- Dry tub for the motors and electronics of a pool robot, to 5 m depth (49 kPa), IP68.
- Datum: x from the mid-plane, y along travel, z from the floor.
- A cover closes it at z 150. From the cover hangs a pump motor, 57 mm across, at x 0, y 106, down to z 71.
- Two drive shafts leave along x, one at each end, at y 129.9, z 91.5. Each has two 12 × 21 × 5 bearings from x 113.5 and two 15 × 24 × 5 lip seals outside them.
- Motor carrier: screws at x ±82, y 85 and 101, seat z 66.
- Circuit board, 146 × 58: screws at x ±68, y 81 and 129, seat z 47.5.
- Hull posts: x ±127, y 87 and 105, z 36.
- Keep clear of a brush tunnel, radius 51.5 mm about y 194, z 43.
- Stay between y 45 and 180, and clear of the end panel's two screws at x ±70, z 148, whose 6.6 mm heads reach in to y 173.1.
- 30,000 a year in chlorinated or salt water.

Outside pressure bends the long walls inward. A wall 110 mm high and 4 mm thick, taken as a clamped plate, sees 0.5 × 0.049 × 110² / 4² = 19 MPa. Glass-filled PBT carries that, doesn't corrode and moulds in one shot.

The tub is 233 × 92 mm at its mouth and 114 mm deep. Its back is hollowed to clear the brush tunnel.

The rim has a groove 2.8 mm deep for a 3.5 mm O-ring, a 20% squeeze. Ten screws outside the groove hold the cover, about 61 mm apart along the long sides. Gussets tie those bosses to the wall.

The flange's far edge lies at y 172, 1.1 mm from the heads of the end panel's screws. An edge at y 173 would leave only 0.1 mm, and moulded parts vary by more than that. The four screw bosses on that side stand 0.5 mm proud of the edge, but at least 14 mm to the side of the heads. The cover passes the same heads, so its designer is asked to bring its far edge in by 1 mm, to y 172 as well.

A tower on each end holds bearings and seals in one stepped bore. The bearings need rounder and better aligned seats than the mould gives, so the whole bore is moulded with stock and then bored. Posts of two heights carry the board and, above it, the motor carrier. Feet at both ends take the hull's screws.

The model, in FreeCAD:

```python
"""Motor case."""

import FreeCAD as App
import Part
from FreeCAD import Vector
from math import atan2, copysign, cos, radians, sin, sqrt, tan

WALL = 3.5  # hull and covers
DRAFT = 0.6
SIDES = (1, -1)
PILOT, CLEAR, BOSS = 2.9, 3.9, 7.6  # for thread-forming screws of 3.5 mm
BIG_Y = 165
BIG_PITCH_R = 67
TREAD = 4.2
BIG_Z = BIG_PITCH_R + TREAD
MODULE = 1.5
PINION_TEETH = 18
BIG_RING_TEETH = 72
BIG_MESH = MODULE * (BIG_RING_TEETH - PINION_TEETH) / 2
DRIVE_ANGLE = 150
DRIVE_Y, DRIVE_Z = BIG_Y + BIG_MESH * cos(radians(DRIVE_ANGLE)), BIG_Z + BIG_MESH * sin(radians(DRIVE_ANGLE))
BRUSH_R = 45
BRUSH_PRESS = 2  # the soft fins and rings reach this far past the unstretched tread; the floor bends them back, so that they scrub
BRUSH_Z = BRUSH_R - BRUSH_PRESS
FAR_BRUSH_Y = BIG_Y + sqrt(BIG_MESH**2 - (BIG_Z - BRUSH_Z) ** 2)
TUNNEL_R = BRUSH_R + 3
CASE_FLOOR_Z, CASE_TOP_Z, CASE_WALL = 36, 150, 4
CASE = ((-116.5, 68, 22), (116.5, 68, 22), (116.5, 160, 22), (-116.5, 160, 22))
CASE_FLANGE, CASE_FLANGE_T, CASE_BOSS_DEEP, CASE_GUSSET_T, CASE_GUSSET_Z = ((-122, 55, 20), (122, 55, 20), (122, 172, 20), (-122, 172, 20)), 4, 13, 3, 112  # the far edge passes the end panel's screw heads, at y 173.1
CASE_FOOT_X, CASE_FOOT_Y = 127, (87, 105)
CASE_END_SCREW, CASE_LUG_DEEP = (124.5, 118), 8.5
CASE_SCREWS = (*((x, y) for x in (-92, -31, 31, 92) for y in (60, 168)), *((s * CASE_END_SCREW[0], CASE_END_SCREW[1]) for s in SIDES))
GROOVE_W = 4.6
GROOVE_DEEP = 2.8
GROOVE_LIP = 2
BEARING_X = 113.5
BEARING_D = 21
BEARING_W = 5
BEARING_SHOULDER_D = 18.5
DRIVE_SEAL_D = 24
DRIVE_SEAL_W = 5
DRIVE_SEAL_X = BEARING_X + 2 * BEARING_W + 0.5
TOWER_X = DRIVE_SEAL_X + 2 * DRIVE_SEAL_W + 0.5
PUMP_Y = 106
CARRIER_Z = 66
CARRIER_SCREWS = tuple((x, y) for x in (-82, 82) for y in (85, 101))
BOARD_Z = 47.5
BOARD_Y = 105
BOARD_HOLES = tuple((x, y) for x in (-68, 68) for y in (-24, 24))


def point(axis, u, v, at):
    """A point on the plane across an axis. Its coordinates are (y, z) or (x, y)."""
    return Vector(at, u, v) if axis == "x" else Vector(u, v, at)


def outline(corners, axis, at, inset=0):
    """A closed outline through corners (u, v) or (u, v, radius), moved inward by inset."""
    spots = [Vector(c[0], c[1], 0) for c in corners]
    ring = list(zip(spots[-1:] + spots, spots, spots[1:] + spots[:1], corners))
    hand = copysign(1, sum(p.cross(q).z for _, p, q, _ in ring))
    bends = []
    for before, p, after, corner in ring:
        a, b = (p - before).normalize(), (after - p).normalize()
        turn = atan2(a.cross(b).z, a.dot(b))
        p = p + Vector(-a.y - b.y, a.x + b.x, 0) * (hand * inset / (1 + a.dot(b)))
        r = max(corner[2] - inset * copysign(1, turn * hand), 0.4) if corner[2:] and corner[2] else 0
        run = r * tan(abs(turn) / 2)
        bends.append([p - a * run, p + (b - a).normalize() * (r * (1 / cos(turn / 2) - 1)), p + b * run] if r else [p])
    bends = [[point(axis, p.x, p.y, at) for p in bend] for bend in bends]
    edges = []
    for bend, following in zip(bends, bends[1:] + bends[:1]):
        if len(bend) > 1:
            edges.append(Part.Arc(*bend).toShape())
        edges.append(Part.LineSegment(bend[-1], following[0]).toShape())
    return Part.Wire(edges)


def rect(u0, u1, v0, v1, r=0):
    return ((u0, v0, r), (u1, v0, r), (u1, v1, r), (u0, v1, r))


def prism(corners, axis, start, end, inset=0):
    return Part.Face(outline(corners, axis, start, inset)).extrude(point(axis, 0, 0, end - start))


def lean(length, draft=DRAFT):
    return abs(length) * tan(radians(draft))


def tapered(corners, axis, start, end, inset=0, draft=DRAFT):
    """An extrusion with draft, which narrows from start to end."""
    wires = [outline(corners, axis, start, inset), outline(corners, axis, end, inset + lean(end - start, draft))]
    return Part.makeLoft(wires, True, True)


def rod(axis, u, v, start, end, d, draft=0):
    """A boss or hole along an axis; with draft it narrows from start to end."""
    foot = point(axis, u, v, start)
    way = point(axis, 0, 0, end - start)
    if draft:
        return Part.makeCone(d / 2, d / 2 - lean(way.Length, draft), way.Length, foot, way)
    return Part.makeCylinder(d / 2, way.Length, foot, way)


def pilot(axis, u, v, mouth, floor):
    """The cored hole for a thread-forming screw."""
    return rod(axis, u, v, mouth, floor, PILOT, DRAFT)


def flipped(shape):
    return shape.mirror(Vector(0, 0, 0), Vector(1, 0, 0))


def paired(*shapes):
    return [*shapes, *map(flipped, shapes)]


def case_skin(t):
    """The motor case's tub, hollowed behind to clear the far brush's tunnel."""
    reach, roof = TUNNEL_R + WALL + 1.2, BRUSH_Z + TUNNEL_R + WALL + 1.2
    tunnel = prism(((260, 0), (FAR_BRUSH_Y - reach - 1, 0), (FAR_BRUSH_Y - reach + 0.6, roof, reach - 1), (260, roof)), "x", -200, 200, -t)
    return tapered(CASE, "z", CASE_TOP_Z + t, CASE_FLOOR_Z + t, t).cut(tunnel)


def drive_bore():
    """The right drive's seats for its two bearings and two seals."""
    x0, x1, x2, bearing, seal = BEARING_X, DRIVE_SEAL_X, TOWER_X, BEARING_D / 2, DRIVE_SEAL_D / 2
    along = Vector(1, 0, 0)
    shoulder = rod("x", DRIVE_Y, DRIVE_Z, x0 - 2.5, x0, BEARING_SHOULDER_D)
    return shoulder.multiFuse([
        rod("x", DRIVE_Y, DRIVE_Z, x0, x1 - 0.4, BEARING_D),
        Part.makeCone(bearing, bearing + 0.4, 0.4, Vector(x1 - 0.4, DRIVE_Y, DRIVE_Z), along),
        rod("x", DRIVE_Y, DRIVE_Z, x1, x2 - 0.5, DRIVE_SEAL_D),
        Part.makeCone(seal, seal + 0.5, 0.5, Vector(x2 - 0.5, DRIVE_Y, DRIVE_Z), along),
    ])


def case_foot_holes():
    return paired(*(rod("z", CASE_FOOT_X, y, CASE_FLOOR_Z - 1, CASE_FLOOR_Z + 5, CLEAR) for y in CASE_FOOT_Y))


def case_gusset(x, y):
    """Ties a screw boss on a long side to the wall, from the flange down."""
    wall, way = (CASE[0][1], 1) if y < PUMP_Y else (CASE[2][1], -1)
    side_view = ((y + way * 2, CASE_TOP_Z - 1), (wall + way * 2, CASE_TOP_Z - 1), (wall + way * 2, CASE_GUSSET_Z), (y + way * 2, CASE_TOP_Z - CASE_BOSS_DEEP + 0.5))
    rib = tapered(rect(x - CASE_GUSSET_T / 2, x + CASE_GUSSET_T / 2, 0, 200), "z", CASE_TOP_Z, CASE_GUSSET_Z - 1)
    return prism(side_view, "x", x - CASE_GUSSET_T, x + CASE_GUSSET_T).common(rib)


floor, seat, groove_out = CASE_FLOOR_Z + CASE_WALL, CASE_TOP_Z - GROOVE_DEEP, GROOVE_LIP - GROOVE_W
posts = [(x, BOARD_Y + y, BOARD_Z, 2.3) for x, y in BOARD_HOLES] + [(x, y, CARRIER_Z, PILOT) for x, y in CARRIER_SCREWS]

case = case_skin(0)
case = case.fuse([tapered(CASE_FLANGE, "z", CASE_TOP_Z, CASE_TOP_Z - CASE_FLANGE_T), tapered(CASE, "z", CASE_TOP_Z - 1, seat - 3.2, groove_out - 2)]).removeSplitter()

side_screws = [(x, y) for x, y in CASE_SCREWS if y != CASE_END_SCREW[1]]
bosses = [rod("z", x, y, CASE_TOP_Z, CASE_TOP_Z - CASE_BOSS_DEEP, BOSS + 1.4, DRAFT) for x, y in side_screws]
case = case.fuse(bosses + [case_gusset(x, y) for x, y in side_screws]).removeSplitter()

x, y = CASE_END_SCREW  # a lug on each end, with a through hole
lug = tapered(rect(y - BOSS / 2, y + BOSS / 2, CASE_TOP_Z - CASE_LUG_DEEP, CASE_TOP_Z + 1, 1.5), "x", x - 11, x + 4.5, -lean(11))
case = case.fuse(paired(lug.common(Part.makeBox(200, 200, CASE_TOP_Z)))).removeSplitter()

tower = rod("x", DRIVE_Y, DRIVE_Z, 108, TOWER_X, DRIVE_SEAL_D + 6.6, DRAFT)
foot = prism(rect(110, CASE_FOOT_X + 6, CASE_FOOT_Y[0] - 6, CASE_FOOT_Y[1] + 6, 4), "z", CASE_FLOOR_Z, CASE_FLOOR_Z + 3)
case = case.fuse(paired(tower, foot)).removeSplitter()

case = case.cut(case_skin(CASE_WALL)).removeSplitter()

# the O-ring's groove
groove = tapered(CASE, "z", CASE_TOP_Z + 1, seat, groove_out - lean(GROOVE_DEEP)).cut(tapered(CASE, "z", seat - 1, CASE_TOP_Z + 2, GROOVE_LIP))
case = case.cut(groove).removeSplitter()

case = case.fuse([rod("z", x, y, floor - 1, top, BOSS + 0.4, DRAFT) for x, y, top, _ in posts]).removeSplitter()
case = case.cut([rod("z", x, y, top, floor - 1, d, DRAFT) for x, y, top, d in posts]).removeSplitter()
case = case.cut([*paired(drive_bore()), *case_foot_holes(), *(pilot("z", x, y, CASE_TOP_Z, CASE_TOP_Z - 11) for x, y in CASE_SCREWS)]).removeSplitter()

result = case
Part.show(result)
```
